One carrier holds a hand pipette's metering parts, dial gears and digit counter inside the handle, whose room is two arcs 9.5 mm apart, R9.9 narrowing to R9.3 at 69 mm; 1 mm of plunger travel is 82 µL, and the volume may be 10 µL out. Up the plunger axis from the cylinder's seat come its M17×1 neck (0 to 5.9 mm), an M14×1 spring seat (11.8 to 15.8), a sliding Ø10 stop sleeve, the first stop (16.3 to 29.4), the Ø4.2 calibration eccentric that sets it (19.3), a Ø11×6.5 brass nut (50) and the dial sleeve's Ø13.8 foot (60), and beside it, as right/forward, a Ø2 counter shaft (0/12), Ø1.2 carry pin (−6.7/10.1), Ø2 ejector link (6.9/11.1), idler (−4.6/8.9) and click pawl (−3/15.3). The thumb loads it with 40 N down, tip fitting with 30 N up, against two 2×6 side screws (from the right, 4.1 forward, at 36.5 and 45.5) and handle ribs (52.5); 20,000 are needed a year.

The measured volume depends on heights along this part, so a single column carries cylinder, first stop and nut. It is injection moulded in PBT-GF30 round the brass nut. PBT takes up little water: 0.2% of swelling over the 30.7 mm from eccentric to nut would move the stop 0.06 mm, or 5 µL.

The column's bore narrows upward by 0.52° a side, so its core, which also forms the two threads, unscrews downward. The relief between the threads is Ø16.2 at its widest, while standard M17×1 crests would stand in to Ø15.9, and the core would tear 0.14 mm a side off them. These crests are therefore opened to Ø16.3, which lets the core pass with 0.05 mm a side and leaves the cylinder 0.35 mm of thread depth. Narrowing the relief below Ø15.9 instead would leave less than 0.1 mm a side round the cylinder's Ø15.7 end. Two 2.5 mm shelves, below and above the counter, reach to 0.1 mm from the handle's wall and keep the frame upright. The upper one passes the 30 N to the handle's ribs. Between them a 2.2 mm bracket carries the stack of digit rings, the lowest on a Ø2 pivot, and the upper shelf steadies the shaft's top.

Bosses of about Ø4 run from the column to the handle's wall for the two screws, which share the thumb's 40 N. The bearing round the dial sleeve's foot is cut open on one side, where the idler stands.

The model, in CadQuery:

```python
"""Frame. Heights (_Z) count from 120.5 mm below the cylinder's seat; the plunger axis is x = y = 0, right is +x and forward is -y."""

from math import acos, atan2, cos, degrees, hypot, radians, sin, sqrt, tan
import cadquery as cq

DRAFT = 0.6
LEAN = tan(radians(DRAFT))
SOCKET_Z = 120.5
THREAD_TOP_Z = 126.4
CYLINDER_THREAD = 17
HANDLE_Z = 103.3
NOSE = 9.5
ROOM_R = 10.05
ROOM_TAPER = 0.52
PORT_Z = 139.8
BADGE_X = 11
FIXING_Y, FIXING_ZS, FIXING_D, FIXING_L = -4.1, (157, 166), 2, 6
LINK_AT = (6.85, -11.1)
LINK_D = 2
LOW_SHELF_Z, HIGH_SHELF_Z, SHELF, VENT_Z, VENT_D = 133, 170.5, 2.5, 152, 2
SEAT_Z = 132.3
SEAT_H = 4
SEAT_THREAD = 14
NUT_D, NUT_H, NUT_GROOVE_D, NUT_GROOVE_W, NUT_GROOVE_AT = 11, 6.5, 10, 1.6, 2.4
SCREW_D = 8
STOP_RING_D = 9
NUT_TOP_Z = HIGH_SHELF_Z + NUT_H
FOOT_Z = 180.5
FOOT_D = 13.8
GEAR_Z = 182.5
PLAY = 0.1  # of the bearings of gears, rings and eccentric
ECCENTRIC_D = 4.2
ECCENTRIC_Y = -15.4
GLAND_D = 5.8
GLAND_L = 1.4
MODULE, DRIVE_TEETH, IDLER_TEETH, PINION_TEETH = 0.4, 40, (10, 20), 8
RING_MODULE = 0.5
RING_TEETH = 20
CARRY_TEETH = 8
RING_Z = 146.3
HUB_Z = 1.25
BRACKET_Z, BRACKET, PIVOT_H = RING_Z + HUB_Z, 2.2, 1.7
COUNTER_Y = 12
SHAFT_D = 2
CARRY_ANGLE, CARRY_PIN_D, CARRY_HEAD_D = 164, 1.2, 2
IDLER_Z = 177.5
IDLER_AXLE_D = 1.7
IDLER_STEP_D = 2.2
IDLER_STEP_H = 1.6
IDLER_H = 7.5
CLICK_AT, CLICK_Z, CLICK_H, CLICK_LINE, CLICK_HUB_D, CLICK_PEG = (-3, -15.3), 186, 3, 7.85, 4.2, 2.2
CLICK_LEVER, CLICK_SEAT = 4.8, 6  # the spring's place along the pawl, and its seat
CLICK_SPRING_D = 3.6


def polar(radius, angle):
    return cq.Vector(radius * cos(radians(angle)), radius * sin(radians(angle)), 0)


COUNTER_AT = cq.Vector(0, -COUNTER_Y, 0)
FIRST_CENTRES, SECOND_CENTRES = MODULE * (DRIVE_TEETH + IDLER_TEETH[0]) / 2, MODULE * (IDLER_TEETH[1] + PINION_TEETH) / 2
IDLER_ANGLE = -90 - degrees(acos((COUNTER_Y**2 + FIRST_CENTRES**2 - SECOND_CENTRES**2) / (2 * COUNTER_Y * FIRST_CENTRES)))
IDLER_AT = polar(FIRST_CENTRES, IDLER_ANGLE)
CARRY_AT = COUNTER_AT + polar(RING_MODULE * (RING_TEETH + CARRY_TEETH) / 2, CARRY_ANGLE)
CLICK_ARM = sqrt(hypot(*CLICK_AT) ** 2 - CLICK_LINE**2)
CLICK_TURN = degrees(atan2(-CLICK_AT[1], -CLICK_AT[0]) - atan2(CLICK_LINE, CLICK_ARM))
PAWL = cq.Location((*CLICK_AT, 0), (0, 0, 1), CLICK_TURN)
CLICK_SPRING_END = PAWL * cq.Location((CLICK_LEVER, -CLICK_SEAT, CLICK_Z + CLICK_H / 2), (1, 0, 0), -90)


def room_r(z):
    return ROOM_R - (z - HANDLE_Z) * tan(radians(ROOM_TAPER))


def column_r(z):
    return STOP_RING_D / 2 + 0.3 + (HIGH_SHELF_Z - z) * tan(radians(ROOM_TAPER))


def turned(*points):
    """A round piece, from the (radius, height) points of its half section."""
    return cq.Workplane("XZ").polyline(points).close().revolve(360, (0, 0, 0), (0, 1, 0))


def oval(z, r):
    """The handle's outline at a height: two arcs, NOSE apart, and their tangents."""
    return cq.Workplane("XY", origin=(0, -NOSE / 2, z)).slot2D(NOSE + 2 * r, 2 * r, 90)


def peg(at, z0, z1, d, taper=DRAFT):
    """A drafted pin or core pin of diameter d at z0, narrowing toward z1."""
    end = d / 2 - abs(z1 - z0) * tan(radians(taper))
    return turned((0, z0), (d / 2, z0), (end, z1), (0, z1)).translate(cq.Vector(at))


def slab(low, high, lean):
    """What lies between two heights, opening toward both sides by `lean`, for draft."""
    rise = 30 * lean
    return (
        cq.Workplane("XZ")
        .polyline([(0, low), (30, low - rise), (30, high + rise), (0, high), (-30, high + rise), (-30, low - rise)])
        .close()
        .extrude(40, both=True)
    )


def counter_bay():  # the room between the frame's shelves
    return slab(LOW_SHELF_Z + SHELF, HIGH_SHELF_Z, LEAN)


def frame_bore():  # the cylinder's socket, the spring seat's thread and the stop sleeve's guide
    # threads are drawn plain, at their major diameter; the socket's crests are opened to 16.3, so that the core's 16.2 relief passes them
    socket, seat, top = CYLINDER_THREAD / 2, SEAT_THREAD / 2, SEAT_Z + SEAT_H
    return turned((0, SOCKET_Z), (socket, SOCKET_Z), (socket, THREAD_TOP_Z), (8.1, THREAD_TOP_Z + 0.3), (8.03, SEAT_Z), (seat, SEAT_Z), (seat, top),
                  (column_r(top), top), (column_r(HIGH_SHELF_Z), HIGH_SHELF_Z), (4.15, HIGH_SHELF_Z), (4.15, NUT_TOP_Z), (0, NUT_TOP_Z))


def make_nut():  # insert of the frame
    r, groove, low, high = NUT_D / 2, NUT_GROOVE_D / 2, NUT_GROOVE_AT, NUT_GROOVE_AT + NUT_GROOVE_W
    return turned((SCREW_D / 2, 0), (r, 0), (r, low), (groove, low), (groove, high), (r, high), (r, NUT_H), (SCREW_D / 2, NUT_H))


low, high, seat, boss, foot = LOW_SHELF_Z + SHELF, HIGH_SHELF_Z + SHELF, SEAT_Z + SEAT_H, NUT_TOP_Z - 0.3, (FOOT_D + PLAY) / 2

frame = (
    oval(low, room_r(low) - 0.1).extrude(-SHELF, taper=1)
    .union(oval(HIGH_SHELF_Z, room_r(HIGH_SHELF_Z) - 0.1).extrude(SHELF, taper=1))
    .cut(counter_bay())
    .union(turned((0, SOCKET_Z), (9.45, SOCKET_Z), (9.58, LOW_SHELF_Z + 1), (8.3, LOW_SHELF_Z + 1), (8.3, seat + 0.6), (6.3, seat + 1.8),
                  (6.3, high - 1), (8.15, high - 1), (8.1, boss), (0, boss)))
)

# bearing and thrust face for the drive sleeve's foot, open toward the idler
bearing = turned((5.8, boss), (8.1, boss), (8, GEAR_Z - 0.2), (foot, GEAR_Z - 0.2), (foot, FOOT_Z), (5.85, FOOT_Z))
frame = frame.union(bearing.cut(peg(IDLER_AT, GEAR_Z, boss, 9.3)))

# bracket under the counter
bracket = (
    cq.Workplane("XY", origin=(0, 0, BRACKET_Z + 1))
    .polyline([(0, -15), (3.4, -14), (3.8, -3), (-4.5, -3), (-8.6, -8.6), (-8.6, -11.8)])
    .close()
    .extrude(-BRACKET - 2)
    .intersect(slab(BRACKET_Z - BRACKET, BRACKET_Z, -LEAN))
)
frame = frame.union(bracket).union(peg(COUNTER_AT, BRACKET_Z - 1, BRACKET_Z + PIVOT_H, SHAFT_D, 0))

# the eccentric's bearing, on a web between shelf and bracket
eccentric_plane = cq.Workplane("XZ", origin=(0, ECCENTRIC_Y, 0))
frame = frame.union(eccentric_plane.moveTo(0, PORT_Z).circle(3.8).extrude(ECCENTRIC_Y + 3))
frame = frame.union(eccentric_plane.moveTo(0, low - 1 + (BRACKET_Z - low) / 2).rect(3.6, BRACKET_Z - low).extrude(ECCENTRIC_Y + 3))

for z in FIXING_ZS:
    frame = frame.union(cq.Workplane("YZ").moveTo(FIXING_Y, z).circle(2.1).extrude(room_r(z + 2), taper=DRAFT))

# axles of idler and pawl, and the ribbed post with a pocket for the click spring
frame = (
    frame.union(peg(IDLER_AT, high - 1, IDLER_Z, 3.4))
    .union(peg(polar(8.2, IDLER_ANGLE), high - 1, boss, 2.2))
    .union(peg(IDLER_AT, IDLER_Z, IDLER_Z + IDLER_STEP_H, IDLER_STEP_D))
    .union(peg(IDLER_AT, IDLER_Z, IDLER_Z + IDLER_H, IDLER_AXLE_D))
    .union(peg(CLICK_AT, high - 1, CLICK_Z, CLICK_HUB_D))
    .union(peg(CLICK_AT, CLICK_Z, CLICK_Z + CLICK_H, CLICK_PEG, 0))
)
for y, size, top in ((CLICK_SEAT + 0.1, (5.8, 2.8), CLICK_Z + CLICK_H + 0.5), (4, (1.8, 2.8), CLICK_Z - 0.8)):
    post = (
        cq.Workplane(cq.Plane(PAWL))
        .workplane(offset=high)
        .moveTo(CLICK_LEVER, -y)
        .rect(*size)
        .extrude(top - high, taper=DRAFT)
        .intersect(oval(high, room_r(high) - 0.2).extrude(20, taper=DRAFT))
    )
    frame = frame.union(post)
frame = frame.cut(
    cq.Workplane(cq.Plane(CLICK_SPRING_END))
    .center(0, -2)
    .slot2D(4 + CLICK_SPRING_D + 0.2, CLICK_SPRING_D + 0.2, 90)
    .extrude(2)
)

frame = frame.cut(frame_bore())
for core in (peg((0, 0), 0, ECCENTRIC_Y + 3, ECCENTRIC_D + PLAY), peg((0, 0), 0, -GLAND_L, GLAND_D, 0)):
    frame = frame.cut(core.rotate((0, 0, 0), (1, 0, 0), 90).translate((0, ECCENTRIC_Y, PORT_Z)))

# vents the room above the piston
frame = frame.cut(cq.Workplane("YZ").moveTo(0, VENT_Z).circle(VENT_D / 2).extrude(7, both=True))
frame = frame.cut(make_nut().translate((0, 0, HIGH_SHELF_Z)))

for at, d in ((COUNTER_AT, SHAFT_D + PLAY), (LINK_AT, LINK_D + 0.25), (CARRY_AT, CARRY_PIN_D + PLAY)):
    frame = frame.cut(peg(at, HIGH_SHELF_Z, high, d, 0))
for at, d in ((LINK_AT, LINK_D + 0.25), (CARRY_AT, CARRY_HEAD_D + 0.6)):
    frame = frame.cut(peg(at, LOW_SHELF_Z, low, d, 0))
frame = frame.cut(peg(CARRY_AT, BRACKET_Z - BRACKET, BRACKET_Z, CARRY_PIN_D - 0.01, 0))

frame = frame.cut(
    cq.Workplane("YZ", origin=(BADGE_X, 0, 0))
    .pushPoints([(FIXING_Y, z) for z in FIXING_ZS])
    .circle(0.85 * FIXING_D / 2)
    .extrude(-FIXING_L - 0.6)
)

result = frame
```
